- An upright feed shaft leaves a gear box through its floor. This housing hangs under the box, carries the shaft's upper bearing and keeps the oil in. Distances are from the box's underside.
- Box: a 100 mm bore, 45 mm deep, in a boss 150 mm across, with four M8 threads on a 120 mm circle.
- Bearing 6208: 80 mm outside, 18 mm wide, 4 to 22 mm above the joint. The shaft hangs on its inner ring by a circlip.
- Shaft: 40 mm, turning in a 40 × 62 × 8 mm lip seal that must be replaceable from below.
- Load: about 23 kg of shaft and fittings, plus 130 N of bevel thrust, makes 360 N downward. Sideways it is 25 N m/0.051 m = 490 N at the bevel.
- Below the box there is free space round the shaft.
- 20 a year.

The housing must hold the shaft up, keep it central and stay oil-tight. It is grey iron, sand-cast round a core that forms the passage for the shaft.

- **Spigot and seat:** turned in one chucking, so the bearing sits true to the box's bore. The 100 mm spigot leaves 10 mm of wall round the bearing.
- **Shoulder:** the outer ring slides in its 80.015 mm seat and settles on a ledge 5 mm wide. There 360 N is only 0.3 MPa.
- **Passage:** 56 mm, which leaves 8 mm round the shaft. Oil that gets through the bearing collects here above the seal.
- **Seal:** pressed into the lower end from below, so it can be changed with the housing in place.
- **Joint:** oil also seeps down round the spigot, so the flange is set in liquid sealant.
- **Body:** 140 mm across for 60 mm, then an 85 mm neck down to 112 mm. Deep counterbores bring the screw heads to 6 mm from the joint, so M8 × 20 screws are long enough.

The part in FreeCAD (millimetres):

```python
"""Neck housing. z = 0 is the joint with the box, and z points down, away from the box."""

import FreeCAD as App
import Part
from FreeCAD import Vector
from math import cos, radians, sin


def polar(radius, angle):
    return radius * cos(radians(angle)), radius * sin(radians(angle))


def circle_of(d, count, start=0):
    return [polar(d / 2, start + 360 * k / count) for k in range(count)]


CLEARANCE = 9
COUNTERBORE = 15
RING = 80
SEAL, SEAL_W = 62, 8  # DIN 3760: outside, width
H7 = 0.015
SPIGOT, SPIGOT_L = 100, 25
FLANGE, FLANGE_T = 140, 60
SHOULDER = 4
END_PLAY = 0.3  # between the outer ring's nominal place and its ledge; the shaft's weight closes it
GRIP = 6
BOLTS = circle_of(120, 4, 45)
NECK, NECK_L = 85, 112
EDGE = 1


def turned(corners):
    """An outline in (radius, z), revolved about the z axis."""
    points = [Vector(r, 0, z) for r, z in corners]
    face = Part.Face(Part.makePolygon(points + points[:1]))
    return face.revolve(Vector(0, 0, 0), Vector(0, 0, 1), 360)


def drill(points, sink):
    """The clearance holes of a set of screws, counterbored by sink below the heads' seats."""
    holes = []
    for x, y in points:
        holes.append(Part.makeCylinder(CLEARANCE / 2, GRIP, Vector(x, y, 0)))
        holes.append(Part.makeCylinder(COUNTERBORE / 2, sink, Vector(x, y, GRIP)))
    return holes


bearing_r = (RING + H7) / 2
shoulder_r = (RING - 10) / 2
hole_r = (SEAL - 6) / 2

housing = turned([
    # outside, from the spigot down to the neck
    (bearing_r + EDGE, -SPIGOT_L),
    (SPIGOT / 2 - EDGE, -SPIGOT_L),
    (SPIGOT / 2, -SPIGOT_L + EDGE),
    (SPIGOT / 2, 0),
    (FLANGE / 2, 0),
    (FLANGE / 2, FLANGE_T),
    (NECK / 2, FLANGE_T),
    (NECK / 2, NECK_L - EDGE),
    (NECK / 2 - EDGE, NECK_L),
    # seal seat
    (SEAL / 2 + EDGE, NECK_L),
    (SEAL / 2, NECK_L - EDGE),
    (SEAL / 2, NECK_L - SEAL_W),
    (hole_r, NECK_L - SEAL_W),
    # shoulder and bearing seat
    (hole_r, 2),
    (shoulder_r, 2),
    (shoulder_r, END_PLAY - SHOULDER),
    (bearing_r, END_PLAY - SHOULDER),
    (bearing_r, -SPIGOT_L + EDGE),
])

result = housing.cut(drill(BOLTS, NECK_L))
Part.show(result)
```
